An earthing switch has a 25 mm steel shaft that turns through 90 degrees by hand. Something must keep it from sliding endways, and that is your part. There are two in each substation, so 400 a year.

Take the inner end face of the left bearing bush as datum. The bush has a bore of 25.1 mm, and its end face is 30 mm across. A crank outside the bush already stops the shaft one way, with 0.5 mm of play. Your part stops it the other way from inside, also with 0.5 mm. The nearest blade on the shaft is 84 mm from the datum.

End thrust comes only from a slightly skewed drive rod, about 50 N. Copper blades are later brazed to the same shaft with a torch, with your part already in place.

With so little thrust, a plain ring does the job. It is sawn from steel tube to 12 mm and measures 32 mm outside and 25.2 mm inside. Tube with a 3.4 mm wall isn't a stock size, so the ring is cut from 32 x 4 mm tube and bored out from 24 mm.

The outside diameter covers the bush's whole end face, so 50 N spreads over about 200 mm², far below anything that would wear bronze or steel. The bore slips over the 25 mm shaft with 0.1 mm all round, so the ring can be set to a gauge from the shaft's end and then welded. The weld goes on the face toward the blades, because a bead on the other face would foul the bush, only 0.5 mm away.

A set screw would save the weld, but it could work loose inside live switchgear. S355 is the same kind of steel as the shaft and isn't troubled by the brazing torch. The ring stays bare steel, like the shaft.

CAD program (CadQuery, mm):

```python
"""Shaft collar. The shaft's axis is Z, and z = 0 is the ring's own end face, not the datum. Either end may face the bush, 0.5 from the datum."""

import cadquery as cq

COLLAR_D = 32
COLLAR_BORE = 25.2
CRANK_T = 12

result = cq.Workplane("XY").circle(COLLAR_D / 2).circle(COLLAR_BORE / 2).extrude(CRANK_T)
```
